Twenty of these a year hang below the brush motors of an underwater cleaning cart, each guiding a spindle and keeping sea water at 1.5 bar out of its grease. Take the motor's mounting face as datum. The motor is 60 mm across, with a 31.5 mm spigot 5 mm long and three M6 threads on a 45 mm circle. A 1 mm shim and a 4.76 mm shelf with a 37.4 mm opening lie between. The spindle's 25 mm shank turns at 800 rpm in a bronze bush, 31.5 mm outside and 16 long, which brings up to 730 N of side load; a groove 3 mm wide and 1 mm deep along its bore lets grease through to its lower end. A 25 x 35 x 6 shaft seal runs below the bush, and the spindle widens 50 mm below the datum. Fresh grease must reach bush and seal from outside, and weight counts.

Motor and spindle must share one axis, so a single 31.5 mm bore takes both the motor's spigot and the bush. A 37 mm collar carries that bore up through the shelf to 0.3 mm short of the motor's face, and an O-ring groove in it seals the spigot.

The body is 316 bar, 60 mm across like the motor and 36 mm long, so it ends 41.8 mm below the datum, clear of the spindle's wide part. A 1.5 mm lip separates the bush from the 35 mm seal pocket. The grease nipple's hole enters 13.5 mm below the datum, between spigot and bush.

Three 6.4 mm holes pass the screws. Eight 9 mm holes between them take out 8 x 63.6 x 36 = 18,300 mm³, about 146 g, and leave 1.5 mm beside the seal pocket. The outside is turned and all holes are drilled before the seats are bored, so no drill disturbs a finished seat.

The part in CadQuery (millimetres):

```python
"""Bearing housing. Hangs under the shelf, with the motor's face at z = 0. One bore takes the motor's spigot and the bush, so the two are in line."""

import math

import cadquery as cq

PLATE_T = 4.76
MOTOR_D = 60
SPIGOT_D = 31.5
MOTOR_PCD = 45
MOTOR_HOLE_D = 6.4
MOTOR_HOLE_START = 60
SEAL = (25, 35, 6)
GLAND_W = 2
GLAND_DEPTH = 1.2
SPIGOT_GLAND_Z, SPIGOT_GLAND_ROOT = -3.4, SPIGOT_D + 2 * GLAND_DEPTH
SEAL_LIP_D = 30
NIPPLE_THREAD = 5.5
GASKET_T = 1
HOUSING_L, HOUSING_TOP = 36, -GASKET_T - PLATE_T
HOUSING_END = HOUSING_TOP - HOUSING_L
HOUSING_COLLAR_D, HOUSING_COLLAR_TOP, HOUSING_SEAT = 37, -0.3, HOUSING_END + SEAL[2] + 1.5
HOUSING_NIPPLE_Z, HOUSING_NIPPLE_ANGLE = -13.5, 120
HOUSING_HOLE_D, HOUSING_HOLE_PCD, HOUSING_HOLE_ANGLES = 9, 47, (0, 30, 90, 150, 210, 240, 270, 330)  # lightening holes between screws and nipple


def contour(outside, inside):
    """The closed half section of a turned piece as (radius, z), its chamfers worked in."""
    corners = [*outside, *reversed(inside)]
    spots = [cq.Vector(c[0] / 2, c[1]) for c in corners]
    points = []
    for k, (corner, spot) in enumerate(zip(corners, spots)):
        if len(corner) == 3:
            points += [spot + (spots[n % len(spots)] - spot).normalized() * corner[2] for n in (k - 1, k + 1)]
        else:
            points.append(spot)
    return [(p.x, p.y) for p in points]


def radial(radius, z, angle):
    """A place on a cylinder, looking out along its z."""
    return cq.Plane(cq.Location((0, 0, 0), (0, 0, 1), angle) * cq.Location((radius, 0, z), (0, 1, 0), 90))


def spigot_gland():
    """The groove of the O-ring that seals a motor's spigot."""
    return cq.Workplane("XY", origin=(0, 0, SPIGOT_GLAND_Z)).circle(SPIGOT_GLAND_ROOT / 2).extrude(GLAND_W)


BEARING_HOUSING = (
    [(MOTOR_D, HOUSING_END, 1), (MOTOR_D, HOUSING_TOP, 0.5), (HOUSING_COLLAR_D, HOUSING_TOP), (HOUSING_COLLAR_D, HOUSING_COLLAR_TOP, 0.4)],
    [(SEAL[1], HOUSING_END, 0.4), (SEAL[1], HOUSING_END + SEAL[2]), (SEAL_LIP_D, HOUSING_END + SEAL[2]), (SEAL_LIP_D, HOUSING_SEAT), (SPIGOT_D, HOUSING_SEAT), (SPIGOT_D, HOUSING_COLLAR_TOP, 0.4)])
HOUSING_NIPPLE = radial(MOTOR_D / 2, HOUSING_NIPPLE_Z, HOUSING_NIPPLE_ANGLE)
HOUSING_HOLES = [
    (HOUSING_HOLE_PCD / 2 * math.cos(math.radians(angle)), HOUSING_HOLE_PCD / 2 * math.sin(math.radians(angle)))
    for angle in HOUSING_HOLE_ANGLES]

housing = (
    cq.Workplane("XZ")
    .polyline(contour(*BEARING_HOUSING))
    .close()
    .revolve(360, (0, 0, 0), (0, 1, 0))
    .cut(spigot_gland())
    .copyWorkplane(cq.Workplane("XY"))
    .polarArray(MOTOR_PCD / 2, MOTOR_HOLE_START, 360, 3)
    .hole(MOTOR_HOLE_D)
    .copyWorkplane(cq.Workplane("XY"))
    .pushPoints(HOUSING_HOLES)
    .hole(HOUSING_HOLE_D)
    .copyWorkplane(cq.Workplane(HOUSING_NIPPLE))
    .pushPoints([(0, 0)])
    .cboreHole(5, 6, NIPPLE_THREAD + 2, MOTOR_D / 2)
)

result = housing
```
